The hub is the body of a belt grinder's idler wheel. It carries a rubber tyre and turns on two ball bearings. Datum: wheel axis and mid-plane.

1. Bearings: 51.987 to 52.000 mm outside, 15 mm wide, inner faces 7.5 mm either side of the mid-plane. The outer rings turn with the hub. Their seals, inside 47 mm, are sunk 0.3 mm and must not be touched.
2. Tyre: needs a cylinder 161 mm across and 50.8 mm wide, with four grooves 4 mm wide and 1.5 mm deep, centred 5 and 15 mm either side of the mid-plane. It is cured in place at 160 °C.
3. Loads: 300 N radial at the mid-plane, 200 N radial 25.4 mm from it, 100 N sideways at radius 101.6 mm; 3,600 rpm, 60 °C.
4. Stay within 26 mm either side of the mid-plane, and under 1.1 kg.
5. Allow 130 g mm of balance correction after assembly.
6. 3,000 a year.

Mass rules out a solid disc, so a rim and a boss are joined by a central 6 mm web. In aluminium A356 this weighs 0.92 kg. The tilting load of 15.2 N m puts at most about 20 MPa in the web beside the boss.

At 3,000 a year a gravity die pays, and saves cutting most of a 3 kg blank away. Rim and boss taper by 2° and 3° so that the die opens. The casting is then turned all over.

Both seats are 51.97 mm, within 0.009, so the rings are 0.008 to 0.039 mm tight. Heat can free the looser ones, so they also need retaining compound. The shoulder between them is 15 mm wide with a 46 mm bore: it backs the outer rings and clears the sunken seals. Half-millimetre chamfers lead the bearings in.

Balance is corrected by blind 10 mm spots in the web's back, at radius 62 mm. Each removes 26 g mm, and one is shown. Six close together remove 147.

The part in build123d (millimetres):

```python
"""Hub."""

from math import radians, tan
from build123d import *

WHEEL_W = 50.8
BEARING_D = 52
BEARING_W = 15
RIM_D, RIM_BORE, RIM_FILLET, RIM_TAPER = 161, 147, 4, 2
WEB_T = 6  # what two equal recesses leave
BOSS_D, BOSS_L, BOSS_TAPER = 70, 45, 3
ROOT_D, ROOT_H = 81, 5.5
HUB_CHAMFER, SEAT_CHAMFER = 1, 0.5
SEAT_D = BEARING_D - 0.03
SHOULDER_D = 46
KEYS, KEY_PITCH, KEY_W, KEY_DEPTH = 4, 10, 4, 1.5  # grooves in the rim, which the rubber fills
SPOT_D, SPOT_R, SPOT_DEPTH, SPOT_POINT = 10, 62, 1, 3
ROOT_Z = WEB_T / 2 + ROOT_H
BOSS_FOOT_R = BOSS_D / 2 + (BOSS_L / 2 - ROOT_Z) * tan(radians(BOSS_TAPER))
RIM_FOOT_R = RIM_BORE / 2 - (WHEEL_W - WEB_T) / 2 * tan(radians(RIM_TAPER))


def circle_at(part, r, z):
    """The round edges of radius r that lie z to either side of the middle."""
    return part.edges().filter_by(GeomType.CIRCLE).filter_by(
        lambda e: abs(e.radius - r) + abs(abs(e.arc_center.Z) - z) < 0.001)


def key_section():
    """The rim's grooves and the tyre's ribs, in a plane through the axis."""
    with BuildSketch(Plane.XZ) as keys:
        with Locations((RIM_D / 2, 0)), GridLocations(0, KEY_PITCH, 1, KEYS):
            Rectangle(2 * KEY_DEPTH, KEY_W)
    return keys.sketch


with BuildPart() as hub:
    Cylinder(RIM_D / 2, WHEEL_W)
    # A recess in each side leaves boss, web and rim
    with BuildSketch(Plane.XZ):
        Polygon((0, BOSS_L / 2), (BOSS_D / 2, BOSS_L / 2), (BOSS_FOOT_R, ROOT_Z), (ROOT_D / 2, WEB_T / 2),
                (RIM_FOOT_R, WEB_T / 2), (RIM_BORE / 2, WHEEL_W / 2), (0, WHEEL_W / 2), align=None)
        mirror(about=Plane.XZ)
    revolve(axis=Axis.Z, mode=Mode.SUBTRACT)
    # Two bearing seats with a shoulder between them
    with Locations(Plane.XY.offset(BOSS_L / 2), Plane.YX.offset(BOSS_L / 2)):
        CounterBoreHole(SHOULDER_D / 2, SEAT_D / 2, BEARING_W)
    fillet(circle_at(hub, RIM_FOOT_R, WEB_T / 2), RIM_FILLET)
    chamfer(circle_at(hub, BOSS_D / 2, BOSS_L / 2) + circle_at(hub, RIM_BORE / 2, WHEEL_W / 2), HUB_CHAMFER)
    chamfer(circle_at(hub, SEAT_D / 2, BOSS_L / 2), SEAT_CHAMFER)
    # Grooves for the tyre, and the balancing spot
    revolve(key_section(), Axis.Z, mode=Mode.SUBTRACT)
    with BuildSketch(Plane.XZ), Locations((SPOT_R, -WEB_T / 2)):
        Polygon((0, 0), (SPOT_D / 2, 0), (SPOT_D / 2, SPOT_DEPTH), (0, SPOT_DEPTH + SPOT_POINT), align=None)
    revolve(axis=Axis((SPOT_R, 0, 0), (0, 0, 1)), mode=Mode.SUBTRACT)

result = hub.part
```
